A plastic wheel turns on this fixed axle at up to 480 rpm, under a small household robot that meets damp floors and hair. Seen from the face of the zinc carrier that holds the axle, the wheel's hub lies from 0.2 to 9.2 mm outside (from 1.2 mm at two wheels, behind a 1 mm guard) and has a 2.65 mm bore. The carrier's hole is 2.48 mm across. At two of the four places it opens, 5 mm deep, into a pocket where a gear turns. Outside the hub a cover leaves a round space 5 mm across, up to 11.8 mm from the carrier. The worst load is 25 N across the axle, 6.4 mm outside the carrier, when someone leans on the robot. The axle must also keep the wheel on. We need 600,000 a year.

The load sets the diameter. Bending at the carrier's face is 25 × 6.4 = 160 N·mm, which gives 104 MPa in a 2.5 mm pin. At 2 mm it would be 204 MPa, about the yield of annealed 304. Stainless steel keeps a smooth running surface on damp floors.

A headed pin holds the wheel without a clip or screw, and cold heading makes it from wire with almost no waste, which counts at 600,000 a year. The head is 4.4 mm across and 0.9 mm high, and fits inside the cover. Under it the pin is 14.4 mm long, so 5 mm goes into the carrier. The tip ends flush with the wall of the gear's pocket, and the wheel keeps 0.2 mm of float at each end.

The tip tapers to 2.1 mm over 0.4 mm to find its hole. It is knurled and pressed in 0.02 mm tight.

CAD program (CadQuery, mm):

```python
"""Axle. A headed pin with a knurled tip.

The tip is at Z = 0, the carrier's face at Z = 5 and the head on top. AXLE_IN and HUB_OUT
count from the robot's middle, 15.1 mm inside the carrier's face.
The knurl is not drawn: it runs from the tip to Z = 4.5 and is 2.5 mm across its crests.
"""

import cadquery as cq

AXLE_D = 2.5
AXLE_HEAD = 4.4
AXLE_HEAD_H = 0.9
AXLE_IN = 10.1
HUB_OUT = 24.3
AXLE_L = HUB_OUT + 0.2 - AXLE_IN
AXLE_PROFILE = [(0, 0), (AXLE_D / 2 - 0.2, 0), (AXLE_D / 2, 0.4), (AXLE_D / 2, AXLE_L), (AXLE_HEAD / 2, AXLE_L),
                (AXLE_HEAD / 2, AXLE_L + AXLE_HEAD_H - 0.25), (AXLE_HEAD / 2 - 0.25, AXLE_L + AXLE_HEAD_H), (0, AXLE_L + AXLE_HEAD_H)]

result = cq.Workplane("XZ").polyline(AXLE_PROFILE).close().revolve(360, (0, 0), (0, 1))
```
